Design the middle layer of the truck's base, 40 a year. It joins the bumper plate (top at z = 90) to the floor plate (underside at z = 160) and is counterweight: at least 370 kg. x runs back from the nose, y from the centre line, z from the floor; all in mm.

The steered drive wheel turns about x = 340 and, with its gearbox, sweeps a circle of 370. Its wheel bolts must be reached from the front with the wheel turned crosswise, through an opening that a guard plate 490 wide closes. The guard has holes for M8 screws at y = ±208, z = 115.

Two safety scanners look out between the plates, centred at x = 125, y = ±400, with windows of radius 43. They must see back along the truck's sides. At the rear the plinth ends with the wall at x = 1,277, between the wheel stubs' outer plates, whose inner faces are at y = ±480 from x = 1,244 on.

The job is mass in a fixed 70 mm gap, so I fill it with one 70 mm plate of S235. Flame cutting suits that thickness, and weight matters here, not strength.

The sides stand at y = ±380, 20 mm inside the scanners' centres, so the scanners look back past them as far as the flare. The front corners are cut at 45 degrees, which puts them 77 mm from each scanner's centre, 34 clear of its window. From x = 1,134 the plate flares out to ±480 to meet the stubs and regain weight.

A 430 mm well leaves 30 mm round the sweeping wheel. A 160 mm wide window runs from the well to the front edge for the socket on the wheel bolts. Beside it, two M8 threads 18 mm deep in the front edge hold the guard.

What remains is 0.756 m² x 70 mm x 7.85 = 415 kg.

The model, in FreeCAD:

```python
"""Plinth. Set back at the nose and the sides, so that the corner scanners see along them."""

import math
import FreeCAD as App
import Part
from FreeCAD import Vector

HALF = 490
REAR = 1277
PLINTH_Z = 90
FLOOR_Z = 160
PLINTH_X = 84
PLINTH_HALF = 380
WHEEL_WINDOW = 160  # behind the plinth guard, for the drive wheel's bolts
STUB_X = 1244
STUB_T = 10
STUB_OUT = HALF - STUB_T
DRIVE_X = 340
WELL_D = 430
X = Vector(1, 0, 0)
SIDES = (-1, 1)
PITCH = {3: 0.5, 4: 0.7, 5: 0.8, 6: 1, 8: 1.25, 10: 1.5, 12: 1.75, 16: 2, 20: 2.5}


def slab(z, corners, thickness):
    points = [Vector(x, y, z) for x, y in corners]
    face = Part.Face(Part.makePolygon(points + points[:1]))
    return face.extrude(Vector(0, 0, thickness))


def mirrored(corners):
    """A half outline and its mirror image."""
    return corners + [(x, -y) for x, y in reversed(corners)]


def block(x0, x1, y0, y1, z0, z1):
    return Part.makeBox(x1 - x0, y1 - y0, z1 - z0, Vector(x0, y0, z0))


def holes(shape, points, along, d, depth):
    for p in points:
        shape = shape.cut(Part.makeCylinder(d / 2, depth, p, along))
    return shape


def drilled(shape, points, along, d, depth):
    """Blind holes that end in the drill's point."""
    shape = holes(shape, points, along, d, depth)
    tip = d / 2 / math.tan(math.radians(59))
    for p in points:
        shape = shape.cut(Part.makeCone(d / 2, 0, tip, p + along * depth, along))
    return shape


def tapped(shape, points, along, d, depth):
    """Blind threads, drilled three pitches deeper."""
    shape = drilled(shape, points, along, round(d - PITCH[d], 1), depth + 3 * PITCH[d])
    return holes(shape, points, along, d, depth)


PLINTH_BOLTS = [Vector(PLINTH_X, s * 208, 115) for s in SIDES]

flare = STUB_X - (HALF - PLINTH_HALF)
plinth = slab(PLINTH_Z, mirrored([(PLINTH_X, PLINTH_HALF - 130), (PLINTH_X + 130, PLINTH_HALF), (flare, PLINTH_HALF), (STUB_X - STUB_T, STUB_OUT), (REAR, STUB_OUT)]), FLOOR_Z - PLINTH_Z)
plinth = holes(plinth, [Vector(DRIVE_X, 0, PLINTH_Z)], Vector(0, 0, 1), WELL_D, FLOOR_Z - PLINTH_Z)
plinth = plinth.cut(block(PLINTH_X, DRIVE_X, -WHEEL_WINDOW / 2, WHEEL_WINDOW / 2, PLINTH_Z, FLOOR_Z))  # unbolted through here, the wheel drops out of the jacked-up nose
plinth = tapped(plinth, PLINTH_BOLTS, X, 8, 18)

result = plinth.removeSplitter()
Part.show(result)
```
